A gas spring helps to lift each side of a heavy roof hood. Its push has to reach the hood's top and rear wall without bending the thin sheet.

Datum: the hinge axis, seen from the side.

- Inside of the rear wall: 11 mm in front of the axis.
- Inside of the top: 176 mm above it.
- Both are 2 mm stainless 304 sheet.
- Spring eye: 65 mm in front of the axis and 130 above, on a shoulder screw with an M6 thread and a nut. The eye is 10 mm wide and needs a 6 mm spacer beside it.
- The spring pushes with 300 N, at most 145 mm from the axis.
- A cross tube under the top ends 339 mm in front of the axis.
- Two hinge nuts sit on the rear wall, 28 mm to each side of this piece's middle.
- Stay 10 mm clear of the deck, which is level with the axis.

Forty are needed yearly.

The spring turns the hood with 300 N x 0.145 m = 44 Nm. A flat plate standing in the corner takes this edgewise and spreads it along two welds, about 310 mm under the top and 156 mm down the rear wall.

The plate is 4 mm 304, the same steel as the hood. Where the spring acts it is about 157 mm deep, so 44 Nm causes under 3 MPa. The lower edge slopes up towards the front, where less depth is needed, and ends 10 mm short of the cross tube. The bottom stays 12 mm above the deck.

A 6.2 mm hole takes the screw's thread, so the shoulder clamps against the plate. The eye's centre then stands 13 mm from the plate's middle, which adds 3.9 Nm of sideways bending; 2 mm sheet would give way eight times as far.

The outline and hole come straight off the laser, with no bend. One shape serves left and right.

CAD program (CadQuery, mm):

```python
"""Hood gusset. It takes the gas spring's push to the hinge. x runs to the rear, and y is the height above the floor; the hinge axis lies at x = 699, y = 1902."""

import cadquery as cq

DEPTH = 1380
HEIGHT = 1900
ROOF_H = 180
SKIN = 2
ROOF_TOP = HEIGHT + ROOF_H
DECK = HEIGHT + SKIN
RIB = 20
RIB_Y = (-223, 70, 350)
GUSSET_T = 4
GUSSET_TOE = 40
STAY_HEAD = (634, 2032)

front, back, top, bottom = RIB_Y[-1] + RIB, DEPTH / 2 - SKIN, ROOF_TOP - SKIN, DECK + 12

result = (
    cq.Workplane("XY")
    .polyline([(front, top), (front, top - RIB), (back - GUSSET_TOE, bottom), (back, bottom), (back, top - 8), (back - 8, top)])
    .close()
    .pushPoints([STAY_HEAD])
    .circle(6.2 / 2)
    .extrude(GUSSET_T)
)
```
